Between a cabinet door and the plastic frame of a filter fan, a seal has to keep out dust and splashes to IP54.

- The frame has a raised land, 230.6 x 237 mm with 7 mm corners. Around it runs a step 5 mm wide, set back 3 mm from the land's face, for the seal to sit in.
- Clips hold the door so that the space between step and door is 3.3 to 5 mm, depending on sheet and paint.
- The seal goes on from behind, over clip teeth that measure 230 mm across, both ways.
- A fitter pushes the unit home by hand with 200 N at most, clips included.
- The moulder who makes it cannot lay liquid seals on parts.
- 50,000 a year.

A seam would be the first place to leak, and a bead laid on the frame is ruled out, so this is one closed ring of soft polyurethane foam, made in a shut mould that gives it a skin. The mould parts at the foot, which keeps the parting line off the sealing crest.

The ring is 7 mm high. At 5 mm it is still squeezed 29%, and at 3.3 mm 53%. Its foot is 4.6 mm wide in the 5 mm step. The sides taper 7 degrees to a rounded crest, so contact starts on a narrow line. Assuming 25 kPa at half height, the push is about 950 x 4.6 x 0.025 = 110 N, which leaves some of the fitter's 200 N for the clips.

The inside follows the land at 230.6 x 237 mm and passes the 230 mm teeth without stretching.

CAD program (FreeCAD, mm):

```python
"""Gasket."""

import math

import FreeCAD as App
import Part
from FreeCAD import Vector

LAND_W = 230.6
LAND_H = 237
LAND_R = 7
GASKET_W = 4.6
GASKET_T = 7
GASKET_TAPER = 7

taper = math.radians(GASKET_TAPER)
fillet_r = GASKET_W / 3

# Cross-section in XZ, with x measured from the axis of a corner
inset = GASKET_T * math.tan(taper)
x_in = LAND_R + inset
x_out = LAND_R + GASKET_W - inset

# Top fillets: tangent length, and the middle of the arc seen from its centre
tangent = fillet_r * math.tan((math.pi / 2 - taper) / 2)
side_dx = tangent * math.sin(taper)
side_z = GASKET_T - tangent * math.cos(taper)
mid_angle = (math.pi / 2 + taper) / 2
mid_dx = fillet_r * math.cos(mid_angle)
mid_z = GASKET_T - fillet_r + fillet_r * math.sin(mid_angle)

p1 = Vector(LAND_R, 0, 0)
p2 = Vector(LAND_R + GASKET_W, 0, 0)
p3 = Vector(x_out + side_dx, 0, side_z)
p4 = Vector(x_out - tangent, 0, GASKET_T)
p5 = Vector(x_in + tangent, 0, GASKET_T)
p6 = Vector(x_in - side_dx, 0, side_z)
outer_mid = Vector(x_out - tangent + mid_dx, 0, mid_z)
inner_mid = Vector(x_in + tangent - mid_dx, 0, mid_z)

section = Part.Face(Part.Wire([
    Part.LineSegment(p1, p2).toShape(),
    Part.LineSegment(p2, p3).toShape(),
    Part.Arc(p3, outer_mid, p4).toShape(),
    Part.LineSegment(p4, p5).toShape(),
    Part.Arc(p5, inner_mid, p6).toShape(),
    Part.LineSegment(p6, p1).toShape(),
]))

# Four corners, each with the straight side that leads to it
cx = LAND_W / 2 - LAND_R
cy = LAND_H / 2 - LAND_R
pieces = []
for angle, x, y, length in [
    (0, cx, cy, 2 * cy),
    (90, -cx, cy, 2 * cx),
    (180, -cx, -cy, 2 * cy),
    (270, cx, -cy, 2 * cx),
]:
    corner = section.revolve(Vector(0, 0, 0), Vector(0, 0, 1), 90)
    side = section.extrude(Vector(0, -length, 0))
    place = App.Placement(Vector(x, y, 0), App.Rotation(Vector(0, 0, 1), angle))
    for piece in (corner, side):
        piece.Placement = place
        pieces.append(piece)

gasket = pieces[0].multiFuse(pieces[1:]).removeSplitter()

result = gasket
Part.show(result)
```
